This part closes the rear of a servo motor's housing, carries the rear bearing and holds the encoder. We need 100,000 a year. The datum is the housing's rear face, on the shaft axis; plus is rearward.

- Housing: bore 74.5, four flats 80 across and 51 wide, corners on a 79 circle. A 2 mm pin at (37, 16.5) sets the angle.
- Four M3 tie screws at (36, -22) and its quarter turns; their heads bear at +7.
- Encoder cover: bore 74.5, starts at +7, with M3 screws at (36, 22) and its quarter turns.
- Bearing 35 x 11, from -3.5 to +7.5. It must slide, but not creep round. A spring behind it is 2 high when fitted and pushes with 110 N.
- Encoder tether: flat face at +11, M3 screws at (0, ±28). The 15 mm shaft passes through.

The bearing brings 78 N radially. Wires run up to -5.5, and solder posts 28.5 from the axis up to -4.8. Both joints must keep out water jets at up to about 100 °C.

The shield locates three neighbours on one axis, so I make it one A380 die casting and turn the fits on both sides. A plate 7 mm thick carries a 4.5 mm spigot each way. Each spigot has a groove 72 mm across for a 1.5 mm O-ring, which the 74.5 bore squeezes by 0.25 mm. The front spigot ends 1 mm short of the wires.

The bearing seat is 35.02, so the ring can slide. An O-ring in a groove of the seat holds the ring against creep by friction. The seat's floor at +9.5 leaves the spring its 2 mm.

Between hub and spigots both sides are cored, down to a 3 mm web, which saves metal and gives the wires room. Two pads rise from the web under the tether's screws. They are faced at +11 together with the encoder's seat. All screw holes in the plate's corners lie outside the O-rings, so they need no seals.

CAD program (CadQuery, mm):

```python
"""Rear shield. z runs rearward along the shaft; the datum, the housing's rear face, lies at z = 101."""

from math import radians, tan
import cadquery as cq

FRAME = 80
HOUSING_END = 101
SHIELD_END = 108
FLAT_W = 51
WAIST_D = 79
EDGE_R = 2
SCREW_OUT = 36  # body screws: from the axis toward a flat
SCREW_SIDE = 22  # and along that flat
SHIELD_PIN = (37, 16.5)  # a spring pin in each end of the housing clocks its shield
SHIELD_PIN_HOLE = 2.2
SPIGOT_PLAY = 0.04
LEAD_IN = 0.5
PLATE_DRAFT = 1.8
POCKET_DRAFT = 5
CLEAR = {2: 2.4, 2.5: 2.9, 3: 3.4}
REAR_BORE = 74.5
SPIGOT_L = 4.5
SPIGOT_WALL = 3.25
REAR_RING = 72
GROOVE_W = 2
GROOVE_FROM = 1.2
REAR_OD = 35
FLOAT_PLAY = 0.02  # H7
REAR_HUB_D = 41
REAR_FLOOR = 110.5
REAR_HOLE = 16
REAR_WEB = (105.5, 108.5)
CREEP_GROOVE_D = 37.5
CREEP_GROOVE = (99, 101)
ENCODER_Z, ENCODER_SEAT_D = 112, 66
EAR_R = 28


def slope(angle):
    return tan(radians(angle))


def quartered(x, y):
    return [(x, y), (-y, x), (-x, -y), (y, -x)]


TIE_SCREWS = quartered(SCREW_OUT, -SCREW_SIDE)
COVER_SCREWS = quartered(SCREW_OUT, SCREW_SIDE)
EAR_SCREWS = [(0, EAR_R), (0, -EAR_R)]


def turned(*corners):
    """An outline of (radius, z) corners, revolved about the shaft."""
    return cq.Workplane("XZ").polyline(corners).close().revolve(360, (0, 0), (0, 1))


def ring(inner_d, outer_d, z0, z1):
    return turned((inner_d / 2, z0), (outer_d / 2, z0), (outer_d / 2, z1), (inner_d / 2, z1))


def spigot_corners(bore, face, way):
    """The outside of a spigot that stands on a face, from its root to its end."""
    r, end = (bore - SPIGOT_PLAY) / 2, face + way * SPIGOT_L
    return [(r, face), (r, end - way * LEAD_IN), (r - LEAD_IN, end)]


def groove_span(face, way):
    return sorted((face + way * GROOVE_FROM, face + way * (GROOVE_FROM + GROOVE_W)))


def body_outline():
    """Four flats, with the corners recessed for the mounting bolts."""
    return (
        cq.Sketch()
        .rect(FRAME, FLAT_W)
        .rect(FLAT_W, FRAME)
        .circle(WAIST_D / 2)
        .clean()
        .vertices()
        .fillet(EDGE_R)
        .reset()
    )


def rear_shield_body():
    hub, rim = REAR_HUB_D / 2, REAR_BORE / 2 - SPIGOT_WALL
    shield = (
        cq.Workplane("XY", origin=(0, 0, HOUSING_END))
        .placeSketch(body_outline())
        .extrude(SHIELD_END - HOUSING_END, taper=PLATE_DRAFT)
    )
    # on each side a spigot with its groove, and a cored ring
    for face, way, floor, floor_side in (
        (HOUSING_END, -1, REAR_WEB[0], ">Z"),
        (SHIELD_END, 1, REAR_WEB[1], "<Z"),
    ):
        end = face + way * SPIGOT_L
        lean = abs(end - floor) * slope(POCKET_DRAFT)
        spigot = turned((0, face), *spigot_corners(REAR_BORE, face, way), (0, end))
        groove = ring(REAR_RING, REAR_BORE, *groove_span(face, way))
        pocket = (
            turned((hub, end), (hub + lean, floor), (rim - lean, floor), (rim, end))
            .faces(floor_side)
            .edges()
            .fillet(1)
        )
        shield = shield.union(spigot).cut(groove).cut(pocket)
    # pads for the encoder's tether
    pad_r = (hub + rim) / 2
    pads = (
        cq.Workplane("XY", origin=(0, 0, SHIELD_END))
        .pushPoints([(0, pad_r), (0, -pad_r)])
        .rect(8, rim - hub + 2)
        .extrude(SPIGOT_L, taper=POCKET_DRAFT)
    )
    return shield.union(pads)


front, seat = HOUSING_END - SPIGOT_L, (REAR_OD + FLOAT_PLAY) / 2

# floating bearing seat, and the faced seat of the encoder
bearing_seat = turned(
    (0, front),
    (seat + LEAD_IN, front),
    (seat, front + LEAD_IN),
    (seat, REAR_FLOOR),
    (REAR_HOLE / 2, REAR_FLOOR),
    (REAR_HOLE / 2, ENCODER_Z),
    (0, ENCODER_Z),
)
creep_groove = ring(0, CREEP_GROOVE_D, *CREEP_GROOVE)
encoder_seat = ring(0, ENCODER_SEAT_D, ENCODER_Z, SHIELD_END + SPIGOT_L)

holes = (
    cq.Workplane("XY", origin=(0, 0, front))
    .pushPoints(TIE_SCREWS)
    .circle(CLEAR[3] / 2)
    .pushPoints(COVER_SCREWS + EAR_SCREWS)
    .circle(3 / 2)
    .pushPoints([SHIELD_PIN])
    .circle(SHIELD_PIN_HOLE / 2)
    .extrude(ENCODER_Z - front)
)

result = (
    rear_shield_body()
    .cut(bearing_seat)
    .cut(creep_groove)
    .cut(encoder_seat)
    .cut(holes)
)
```
